This part closes the front of a robot's shoulder block and carries the motor below the deck. All heights are from the worm's axis, depths from the block's front face. The worm's 28 mm bearing, with a 20 x 28 mm shim, pushes forward with up to 2.1 kN. The block has M3 threads 12.5 mm to each side, 14.5 mm above and below; the upper pair also holds a gear cover, round at 17.3 mm radius centred 8 mm up, on this part's front. An idler gear's pin, with an 11 mm spigot, sits 28.5 mm down and bears 640 N. The 36 mm gearmotor, 56 mm down, fits from behind with a 22 mm pilot and four M3 threads on a 28 mm circle. Gears run from 7 mm ahead of the face. The deck's top is 20.65 mm down, with a slot 31 mm wide, from 5 mm behind the face to 18 mm ahead, which should be covered. Forty a year.

Three gear centres and the bearing's stop must agree, so one plate holds the idler, the motor and the stop: 6061, milled in one setting. The third centre, the worm's, lies in the block. The gears start 7 mm ahead of the block. A thickness of 6.35 mm leaves them 0.65 mm, which is why the lower block screws and the motor's screws are countersunk flush. The upper two holes are plain, for the cover's screws.

The hole round the worm is 20 mm, so the plate backs the shim over its whole ring. The 2.1 kN spreads over four M3 screws, about 520 N each. Reamed seats of 11 and 22 mm place the idler's pin and the motor.

Screws in 3.4 mm holes don't place the plate on the worm's axis, and the two countersunk heads centre it only roughly. A shift of 0.2 mm toward the worm takes up 0.15 mm of backlash, and its gear and the idler have 0.12 mm, so on screws alone they could bind. A 3 x 10 mm dowel, 18 mm above the worm's axis, therefore sets the plate's height. Its hole is reamed in the same setting as the seats; it is pressed in flush with the front, and stands out 3.65 mm behind. The block's designer is asked for a reamed hole of 3.02 mm, 4 mm deep, made in one setting with the bearing's seat and 2.5 mm clear of it. The dowel can shift there by 0.01 mm either way, which takes up only 0.007 mm of backlash. One dowel is enough: the screws' play lets the idler swing about it by 0.27 mm sideways, which alters its distance from the worm by less than 0.002 mm.

Below the deck the plate is 30 mm wide and passes the slot with 0.5 mm a side. Above, it widens to 34.6 mm, and these shoulders cover the gaps beside it, 0.1 mm over the deck. The gear cover, 14 mm deep, covers the 11.65 mm of slot ahead of the plate, and the block the 5 mm behind. Small round reliefs clear the inner corners.

The model, in CadQuery:

```python
"""Motor hanger. Closes the worm's front bearing and reaches down through the deck to the motor; its shoulders cover the slot's gaps at its sides."""

import cadquery as cq

SHEET = 3.04
THICK = 6.35
LEAD_IN = 0.4
CLEAR = {3: 3.4, 4: 4.5, 5: 5.5, 6: 6.6}
SUNK_HEAD = 2.24
HULL_TOP = 165
FRAME_Z = HULL_TOP - SHEET
LID_Z = FRAME_Z
DECK_Z = LID_Z + SHEET
SHOULDER_Z = 227
PLATE_Z = DECK_Z + THICK
BLOCK_LOW = PLATE_Z - SHOULDER_Z
WORM_MODULE = 2
WORM_D = 22
WHEEL_TEETH = 24
WHEEL_PITCH_R = WORM_MODULE * WHEEL_TEETH / 2
WORM_DROP = WORM_D / 2 + WHEEL_PITCH_R
WORM_SHIM = (20, 27.9, 0.5)  # DIN 988, chosen at assembly to take up the bearings' end play
TRANSFER_MODULE = 1
TRANSFER_TEETH = 29
IDLER_TEETH = 28
PINION_TEETH = 27
IDLER_SPIGOT = 11
IDLER_DROP = TRANSFER_MODULE * (TRANSFER_TEETH + IDLER_TEETH) / 2
MOTOR_DROP = IDLER_DROP + TRANSFER_MODULE * (IDLER_TEETH + PINION_TEETH) / 2
HANGER_W, HANGER_SCREW = 30, (12.5, 14.5)
HANGER_DOWEL = (3, 18)  # its diameter, and its height over the worm's axis
DOWEL_FIT = 0.02  # off the reamed hole: the dowel is pressed into the plate and slides into the block
GEAR_COVER_R = 17.3
GEAR_COVER_RISE = 8
SHOULDER_MOTOR = (36, 22, 28)

HANGER_SCREWS = [(s * HANGER_SCREW[0], e * HANGER_SCREW[1]) for e in (-1, 1) for s in (-1, 1)]

half, low, relief = HANGER_W / 2, BLOCK_LOW + WORM_DROP + 0.1, 1.8
bottom, corner = -MOTOR_DROP - half, 4

hanger = (
    cq.Workplane("XY")
    .moveTo(-half + corner, bottom)
    .lineTo(half - corner, bottom)
    .tangentArcPoint((half, bottom + corner), relative=False)
    .lineTo(half, low - 2 * relief)
    .threePointArc((half - relief, low - relief), (half, low))
    .lineTo(GEAR_COVER_R, low)
    .lineTo(GEAR_COVER_R, GEAR_COVER_RISE)
    .threePointArc((0, GEAR_COVER_RISE + GEAR_COVER_R), (-GEAR_COVER_R, GEAR_COVER_RISE))
    .lineTo(-GEAR_COVER_R, low)
    .lineTo(-half, low)
    .threePointArc((-half + relief, low - relief), (-half, low - 2 * relief))
    .lineTo(-half, bottom + corner)
    .tangentArcPoint((-half + corner, bottom), relative=False)
    .close()
    .extrude(THICK)
)

# the worm's bore, then the H7 seats of the motor and the idler with their lead-ins
hanger = (
    hanger.faces(">Z").workplane(origin=(0, 0, THICK))
    .pushPoints([(0, 0)])
    .hole(WORM_SHIM[0])
    .pushPoints([(0, -MOTOR_DROP)])
    .cskHole(SHOULDER_MOTOR[1], SHOULDER_MOTOR[1] + 2 * LEAD_IN, 90)
    .pushPoints([(0, -IDLER_DROP)])
    .cskHole(IDLER_SPIGOT, IDLER_SPIGOT + 2 * LEAD_IN, 90)
)

# screws and dowel
hanger = (
    hanger.faces(">Z").workplane(origin=(0, 0, THICK))
    .pushPoints(HANGER_SCREWS[:2])
    .cskHole(CLEAR[3], SUNK_HEAD * 3, 90)
    .pushPoints(HANGER_SCREWS[2:])
    .hole(CLEAR[3])
    .pushPoints([(0, HANGER_DOWEL[1])])
    .hole(HANGER_DOWEL[0] - DOWEL_FIT)
    .faces(">Z").workplane(origin=(0, -MOTOR_DROP, THICK))
    .polarArray(SHOULDER_MOTOR[2] / 2, 45, 360, 4)
    .cskHole(CLEAR[3], SUNK_HEAD * 3, 90)
)

result = hanger
```
